- Extends a servo motor's shaft upward past its belt pulley, so that the belt's pull is held from both sides.
- Datum: the pulley's top face, z up.
- Pulley: bore 32 mm. It rests on a shoulder of the motor's shaft and must be held down on it.
- The motor's shaft ends at z −6, with an M12 thread 28 mm deep.
- An outer bearing, 25 × 52 × 15 mm, sits at z 91 to 106. Its housing is set to wherever the bearing runs.
- The bearing takes about 0.8 kN sideways. The belt's pull keeps its direction, while the shaft turns under it and reverses often.
- Indoors, 36 a year.

Two jobs meet here: clamping the pulley and carrying a bearing. One long M12 screw down a 13.5 mm bore does the clamping, and the spindle is the sleeve that it squeezes.

At the foot a pilot of 31.99 mm enters the pulley's bore by 5 mm, which centres the spindle and stops 1 mm short of the motor's shaft, so the force goes into the pulley's face. A 44 mm flange spreads it there. The flange tapers into a 30 mm stem, where 0.8 kN at 85 mm gives 68 N m and about 27 MPa.

The stem's end is the bearing's shoulder, and the seat above it is 25.01 mm. Seat, pilot and the flange's underside are ground in one setting between centres, since any error between them would swing the bearing at every turn. The underside sets the tilt: 0.01 mm out of square across its 44 mm moves the bearing by 0.02 mm. The pulley's top face, on which it is clamped, tilts it just as much, and must be faced as square to the pulley's bore. I choose 42CrMo4, turned and blackened.

The model, in FreeCAD:

```python
"""Capstan spindle. Clamps the belt pulley (the capstan) on the motor's shaft, and carries the shaft on to the outer bearing."""

import FreeCAD as App
import Part
from FreeCAD import Vector

BEARING_6205 = (25, 52, 15)
ROCKER_Z = 569
ROCKER_THICK = 50
BELT_Z = ROCKER_Z + ROCKER_THICK / 2
ROCKER_MOTOR_SHAFT = (32, 58)
CAPSTAN_WIDE, SPINDLE_TOP = 40, 720


def half_section(steps):
    """The face that is revolved about z, from (diameter, z) corners."""
    corners = [Vector(d / 2, 0, z) for d, z in steps]
    return Part.Face(Part.makePolygon(corners + corners[:1]))


seat, top = BEARING_6205[0] + 0.01, SPINDLE_TOP - BELT_Z - CAPSTAN_WIDE / 2  # k5, ground true to the pilot and the flange's underside
pilot, shoulder = ROCKER_MOTOR_SHAFT[0] - 0.01, top - BEARING_6205[2]
spindle = half_section([(13.5, -5), (pilot - 1, -5), (pilot, -4.5), (pilot, 0), (44, 0), (44, 6), (30, 13), (30, shoulder), (seat, shoulder), (seat, top - 1), (seat - 2, top), (13.5, top)]).revolve(Vector(0, 0, 0), Vector(0, 0, 1), 360)

result = spindle
Part.show(result)
```
